We need a bearing for the left end of a burette's cam sleeve, which is turned by hand. The sleeve's journal there is ground steel, 10 mm in diameter.

The bearing goes into a reamed 13.97 mm bore in the pump frame, a glass-filled plastic moulding. Depths count from the outer face of the frame's boss, which is about 19 mm across. A one-way clutch fills the bore from 2.0 mm inward and must not be pushed on. Outside, a retaining clip 18.5 mm across turns with the sleeve. Its inner face is 1.1 mm from the boss, and it must run against the bearing instead of the frame.

The radial load is at most 55 N: 40 N from a piston when the tip is blocked, and about 14 N from a finger on the wheel. The sleeve should have little play, as it also drives the counter. There is no liquid here, and the temperature is 15 to 40 °C. One goes into each of 4,000 burettes a year.

Slow turning by hand and a light load suit a plain acetal bush, which runs on steel without oil. It is turned from rod: 4,000 small rings a year with a close bore are quick work on a lathe.

The barrel is 14.06 mm across, 0.09 mm tight in the frame, with a 0.3 mm chamfer to start it. Pressing it in closes the bore by about as much. I therefore make the bore 10.13 mm, which should leave about 0.04 mm of running play.

A flange 18 mm across and 1 mm thick stops on the boss and gives the clip a face to run on, with 0.1 mm to spare. It also sets the depth. The barrel is 1.9 mm long and ends 0.1 mm before the clutch.

The bore runs through barrel and flange, 2.9 mm in all. The pressure is 55 N / (10 x 2.9 mm²) = 1.9 MPa, which acetal bears easily at this speed.

The part in CadQuery (millimetres):

```python
"""Left bush."""

import cadquery as cq

GRIP = 0.09
LEFT_JOURNAL = 10
BACKSTOP_D = 14
RIGHT_BUSH_D = 15
FRAME_SEATS = (BACKSTOP_D - 0.03, RIGHT_BUSH_D)
LEFT_BUSH = (LEFT_JOURNAL, FRAME_SEATS[0], 1.9)
BUSH_FLANGE, BUSH_PLAY = (18, 1), GRIP + 0.04  # pressing a bush in takes up the grip


def bush(journal, seat, length):
    return (
        cq.Workplane("XY")
        .circle((seat + GRIP) / 2)
        .extrude(-length)
        .faces("<Z")
        .edges()
        .chamfer(0.3)
        .faces(">Z")
        .workplane()
        .circle(BUSH_FLANGE[0] / 2)
        .extrude(BUSH_FLANGE[1])
        .faces(">Z")
        .workplane()
        .hole(journal + BUSH_PLAY)
    )


result = bush(*LEFT_BUSH)
```
